We need the moving column of a 600 mm lift that carries a robot arm. Heights are measured down from the underside of the top plate, which is welded on; x and y start at the column's axis.

Two profile rails, 23 mm wide and 880 mm long, lie on the +x side at y = ±45, with their feet at x = 73.5. They start 3 mm down. Each has fifteen M6 screws, 60 mm apart, the first 23 mm down. The rails must not shift sideways. A plate for the ball nut is welded inside, with its face 794 mm down.

At the bottom of its travel the column comes down over a Ø122 bearing on its axis. A motor stands beside it, with its face at x = -85.

When it is raised, the top stands 682 mm above the middle of the upper guide block. It carries 2,200 N and a moment of 1,570 N·m. Build rate: 200 a year.

The bearing and the motor leave a narrow choice: at least 122 mm clear inside, and under 85 mm from the axis outside. A 150 mm square tube with 8 mm walls has 134 mm inside, which gives 6 mm round the bearing and 10 mm to the motor.

Stiffness matters more than strength. The moment turns the top by 1.57 × 10⁶ × 682 / (210,000 × 14.1 × 10⁶) = 0.00036 rad, or about 0.7 mm at a load 1.9 m out. Bending stress is below 10 MPa, so S235 will do.

The tube is sawn to 886 mm, which covers the rails with 3 mm to spare at each end. Two seats, 23.1 mm wide and 1.5 mm deep, are milled along the +x wall. Their shoulders stop the rails from shifting. Under them 6.5 mm of wall remains, and the thirty M6 threads go right through it. The seats are milled and the threads tapped after the plates are welded on. If the seats were milled first, the welds could pull them out of true by a tenth of a millimetre or more, where profile rails allow a few hundredths.

The top plate then stands in the cutter's way. So ahead of welding, the top 15 mm of each seat is milled 2 mm deep and 25 mm wide, as a run-out. A 16 mm cutter can finish both shoulders there and stay 4 mm clear of the plate. It has to stand 50 mm out of its holder, because the plate overhangs the column by 43 mm. The rails lie free over the run-outs, but their first screws are below them and the guide blocks never come that high. The top plate's weld is left out across the run-outs, because the rails start only 3 mm down.

The model, in FreeCAD:

```python
"""Column. Its lower end is z = 0, and the underside of the top plate is z = 886. Its +x wall has a milled seat for each of the two rails, with a run-out under the top plate."""

import FreeCAD as App
import Part
from FreeCAD import Vector

CABINET_TOP = 1167
PLATE_T = 12
FOOT_Z = CABINET_TOP + 11
COLUMN, COLUMN_WALL, COLUMN_R = 150, 8, 16
RAIL_SEAT = 1.5
SEAT_PLAY = 0.1
RUN_OUT, RUN_OUT_DEPTH, RUN_OUT_R = (25, 15), 2, 5  # milled before the top plate is welded on; seats and threads are cut after
COLUMN_Z = (280, FOOT_Z - PLATE_T)
GUIDE_Y, GUIDE_W, GUIDE_PITCH, GUIDE_N = 45, 23, 60, 15
GUIDE_X = COLUMN / 2 - RAIL_SEAT
GUIDE_Z = sum(COLUMN_Z) / 2
GUIDE_HOLES = [GUIDE_Z + (k - (GUIDE_N - 1) / 2) * GUIDE_PITCH for k in range(GUIDE_N)]

X = Vector(1, 0, 0)
Z = Vector(0, 0, 1)


def rounded_box(l, w, h, corner, r, axis):
    """A box with its four edges along axis rounded."""
    box = Part.makeBox(l, w, h, corner)
    return box.makeFillet(r, [e for e in box.Edges if abs(e.Curve.Direction.dot(axis)) > 0.99])


def box_section(w, h, wall, length, r=None):
    """A rectangular steel tube, EN 10219."""
    r = r or 2 * wall
    outer = rounded_box(w, h, length, Vector(-w / 2, -h / 2, 0), r, Z)
    # the bore runs past both ends
    inner = rounded_box(w - 2 * wall, h - 2 * wall, length + 2, Vector(wall - w / 2, wall - h / 2, -1), r - wall, Z)
    return outer.cut(inner)


RAIL_SCREWS = [(y, z - COLUMN_Z[0]) for y in (-GUIDE_Y, GUIDE_Y) for z in GUIDE_HOLES]

length = COLUMN_Z[1] - COLUMN_Z[0]
part = box_section(COLUMN, COLUMN, COLUMN_WALL, length, COLUMN_R)

seat_w = GUIDE_W + SEAT_PLAY
for y in (-GUIDE_Y, GUIDE_Y):
    part = part.cut(Part.makeBox(2 * RAIL_SEAT, seat_w, length + 2, Vector(GUIDE_X, y - seat_w / 2, -1)))

for y in (-GUIDE_Y, GUIDE_Y):  # the run-outs, open at the top
    corner = Vector(COLUMN / 2 - RUN_OUT_DEPTH, y - RUN_OUT[0] / 2, length - RUN_OUT[1])
    part = part.cut(rounded_box(2 * RUN_OUT_DEPTH, RUN_OUT[0], 2 * RUN_OUT[1], corner, RUN_OUT_R, X))

for y, z in RAIL_SCREWS:
    part = part.cut(Part.makeCylinder(6 / 2, COLUMN_WALL + 1, Vector(GUIDE_X - COLUMN_WALL - 1, y, z), X))  # M6, right through the wall

result = part.removeSplitter()
Part.show(result)
```
